The rod joins a pneumatic gripper's piston to the driver that moves its jaws. Datum: the shoulder that bears on the piston assembly, z towards the driver.
- Piston assembly: 7 mm bore, down to a floor at z -10.1. An M4x10 screw comes through the floor, its tip at z -3.5. An O-ring, 7 x 1.5, seals on the rod between z -5.8 and -7.8.
- Driver: face at z 35, M6 thread 10.5 mm deep.
- Rod seal for 10 mm, running between z 2.5 and 31.5. At assembly the rod enters it with the piston end first.
- Force: 643 N push, 580 N pull, at 8 bar. Driver and piston are guided, so there is no side load.
- Both threaded joints must be tightened by hand tools.
- 1,500 a year.

The seal needs a hard, smooth face that does not rust, so the rod is stainless 420, turned at both ends, induction hardened on the running face and ground centreless to 9.97 mm.

The piston end has a lead, 0.4 mm deep over 1.5 mm, which opens the seal's lips at assembly. It ends at z 1.5, below the seal's lowest position.

Below the shoulder a 6.97 mm spigot centres piston and O-ring. It is 9.8 mm long and stops 0.3 mm short of the floor, so the M4 screw clamps on the shoulder. Its thread engages over 6.3 mm.

At the other end a 9 mm M6 stud starts with a neck, 4.6 mm in diameter with 0.6 mm fillets, so that the shoulder seats on the driver. The neck has 16.6 mm² and sees 35 MPa at 580 N. Two flats, 8 mm across, take a thin spanner, 2 mm thick; they lie above z 32.5, beyond the seal's track, and leave only 2.5 mm below the driver, too little for an ordinary spanner.

The part in CadQuery (millimetres):

```python
"""Piston rod."""

from math import radians, tan
import cadquery as cq

DRILL_POINT = 140
MOUTH = 0.15  # chamfer at tapped holes
RUN = 0.03  # play of running and slip fits
DRIVER_TAP_D = 6
ROD_D, ROD_L = 10, 35
ROD_LEAD, ROD_LEAD_L = 0.4, 1.5
SPIGOT_D, SPIGOT_L, SPIGOT_LEAD = 7, 9.8, 0.3
STUD_L, STUD_CHAMFER = 9, 0.7
RELIEF_D, RELIEF_L, RELIEF_R = 4.6, 2, 0.6
FLATS_AF, FLATS_L = 8, 2.5
ROD_TAP_D, ROD_TAP_PITCH, ROD_TAP_THREAD, ROD_TAP_DRILL = 4, 0.7, 7.5, 9


def point_length(d):
    return d / 2 / tan(radians(DRILL_POINT / 2))


def section(outline):
    """The half section of a round piece, from (diameter, z) corners."""
    return cq.Workplane("XZ").polyline([(d / 2, z) for d, z in outline]).close()


spigot, rod, stud, end = SPIGOT_D - RUN, ROD_D - RUN, DRIVER_TAP_D, ROD_L + STUD_L
piston_rod = section([
    (0, -SPIGOT_L), (spigot - 2 * SPIGOT_LEAD, -SPIGOT_L), (spigot, 2 * SPIGOT_LEAD - SPIGOT_L), (spigot, 0),
    (rod - 2 * ROD_LEAD, 0), (rod, ROD_LEAD_L), (rod, ROD_L), (RELIEF_D, ROD_L), (RELIEF_D, ROD_L + RELIEF_L),
    (stud, ROD_L + RELIEF_L), (stud, end - STUD_CHAMFER), (stud - 2 * STUD_CHAMFER, end), (0, end),
]).revolve(360, (0, 0), (0, 1))

# both corners of the relief and the rim of the stud's end
piston_rod = (
    piston_rod.edges("%CIRCLE")
    .filter(lambda e: abs(e.radius() - RELIEF_D / 2) < 0.01)
    .fillet(RELIEF_R)
)

flats = (
    cq.Workplane("XY", origin=(0, 0, ROD_L - FLATS_L))
    .pushPoints([(0, side * (FLATS_AF + ROD_D) / 2) for side in (-1, 1)])
    .box(ROD_D, ROD_D, FLATS_L, centered=(True, True, False))
)

core = ROD_TAP_D - ROD_TAP_PITCH
tapped = section([
    (0, 0), (ROD_TAP_D + 2 * MOUTH, 0), (ROD_TAP_D, MOUTH), (ROD_TAP_D, ROD_TAP_THREAD),
    (core, ROD_TAP_THREAD), (core, ROD_TAP_DRILL), (0, ROD_TAP_DRILL + point_length(core)),
]).revolve(360, (0, 0), (0, 1)).translate((0, 0, -SPIGOT_L))

result = piston_rod.cut(flats).cut(tapped)
```
